Ball for the dry joints of a fast picking robot. Datum: the ball's centre.
- It runs in a plastic liner with a sphere of 20.06, which reaches 2.5 past the centre toward the stud.
- The socket tilts up to 45° every way, and the liner's lip must stay on the sphere.
- It screws into an aluminium bar: end face 14 across, 18 from the centre, with an M8 thread 17 deep.
- Load up to 1.2 kN across the stud, reversing at each pick.
- No lubricant; washed daily.
- It must be possible to tighten it with the bar in place.
- Yearly need: 2400.

The tilt sets the neck. The liner's lip lies 76° from the stud's axis, so at 45° it comes to 31°. With an 8.5 neck and a 1.5 blend, the 20 mm sphere runs on to 30°, and the lip just stays on it. A thicker neck would cut that off.

The neck is then the weak place: 1190 N × 11 mm over 60 mm³ is 217 MPa, reversing. The neck meets the cone behind it at just that section. A sharp corner there would about double the stress, to some 430 MPa, where the steel endures about 400, and the neck would fail in time. So the corner has a radius of 2, which takes 0.8 of the 1.0 mm that the neck runs straight; the peak is then about 280 MPa. Stainless 420, hardened and tempered tough, carries that, resists the wash and takes the polish that a dry liner needs.

Beyond the neck the stud widens to a 14 mm collar, which seats on the end of the bar, so the clamped joint takes most of the bending off the thread. Two flats, 12 apart, take a thin spanner. The M8 shank is 14 long, with a relief groove so that the collar seats. Thread and collar are turned first, then the ball.

CAD program (build123d, mm):

```python
"""Ball stud."""

import math
from build123d import *

BALL, STUD_NECK, STUD_COLLAR, STUD_FLATS, STUD_REACH, STUD_THREAD = 20, 8.5, 14, 12, 18, 8
STUD_BLEND, STUD_SHOULDER, STUD_END = 1.5, 14, STUD_REACH + 14
NECK_END, NECK_RADIUS = 11, 2  # a sharp corner between neck and cone would break in time
CONE_LEAN = math.atan2((STUD_COLLAR - STUD_NECK) / 2, STUD_SHOULDER - NECK_END)
NECK_CUT = NECK_RADIUS * math.tan(CONE_LEAN / 2)  # from the corner to either end of its arc
NECK_ROOT = [(STUD_NECK, NECK_END - NECK_CUT), ("R", -NECK_RADIUS), (STUD_NECK + 2 * NECK_CUT * math.sin(CONE_LEAN), NECK_END + NECK_CUT * math.cos(CONE_LEAN))]


def ball_on_neck(ball, neck, blend):
    """The outline of a ball about the origin that is blended into its neck."""
    rise, share = math.sqrt((ball / 2 + blend) ** 2 - (neck / 2 + blend) ** 2), ball / (ball + 2 * blend)
    return [(0, -ball / 2), ("R", ball / 2), (ball, 0), ("R", ball / 2), ((neck + 2 * blend) * share, rise * share), ("R", -blend), (neck, rise)]


BALL_STUD = [*ball_on_neck(BALL, STUD_NECK, STUD_BLEND), *NECK_ROOT, (STUD_COLLAR, STUD_SHOULDER), (STUD_COLLAR, STUD_REACH), (STUD_THREAD, STUD_REACH), (STUD_THREAD, STUD_END, 0.8)]
STUD_RELIEF = (6.2, STUD_REACH, STUD_REACH + 2.5)


def contour(corners, hollow=False):
    """An outline as (radius, z, arc radius) points, with its chamfers cut. ("R", r) between two corners joins them by an arc."""
    arcs = {k + 1: c[1] for k, c in enumerate(corners) if c[0] == "R"}
    plain = [(Vector(c[0] / 2, c[1]), c[2] if len(c) > 2 else 0, arcs.get(k, 0)) for k, c in enumerate(corners) if c[0] != "R"]
    face = Vector(1 if hollow else -1, 0)
    spots = [plain[0][0] + face, *(p for p, _, _ in plain), plain[-1][0] + face]
    points = []
    for k, (p, edge, arc) in enumerate(plain):
        cut = [p + (spots[k + side] - p).normalized() * edge for side in (0, 2)] if edge else [p]
        points += [(q.X, q.Y, arc if n == 0 else 0) for n, q in enumerate(cut)]
    return points


def half_section(outside, inside=None):
    """Half the section of a turned piece, in the XZ plane."""
    outer = contour(outside)
    inner = contour(inside, hollow=True) if inside else []
    first = [] if inner and inner[0][1] == outer[0][1] else [(0, outer[0][1], 0)]
    last = [] if inner and inner[-1][1] == outer[-1][1] else [(0, outer[-1][1], 0)]
    back = [(r, z, -(inner[k + 1][2] if k + 1 < len(inner) else 0)) for k, (r, z, _) in enumerate(inner)][::-1]
    loop = first + outer + last + back
    with BuildSketch(Plane.XZ) as sketch:
        with BuildLine():
            for a, b in zip(loop, loop[1:] + loop[:1]):
                if b[2]:
                    RadiusArc(a[:2], b[:2], -b[2])
                elif a[:2] != b[:2]:
                    Line(a[:2], b[:2])
        make_face()
    return sketch.sketch


def groove(diameter, start, end):
    """The section of a groove in an outside diameter."""
    with BuildSketch(Plane.XZ) as sketch:
        with Locations((diameter / 2, start)):
            Rectangle(4, end - start, align=Align.MIN)
    return sketch.sketch


UNDER_TOP = (Align.CENTER, Align.CENTER, Align.MAX)

with BuildPart() as stud:
    revolve(half_section(BALL_STUD), Axis.Z)
    revolve(groove(*STUD_RELIEF), Axis.Z, mode=Mode.SUBTRACT)
    with Locations((0, 0, STUD_REACH)):
        with PolarLocations(STUD_FLATS / 2 + 2, 2):
            Box(4, STUD_COLLAR, 8, align=UNDER_TOP, mode=Mode.SUBTRACT)

result = stud.part
```
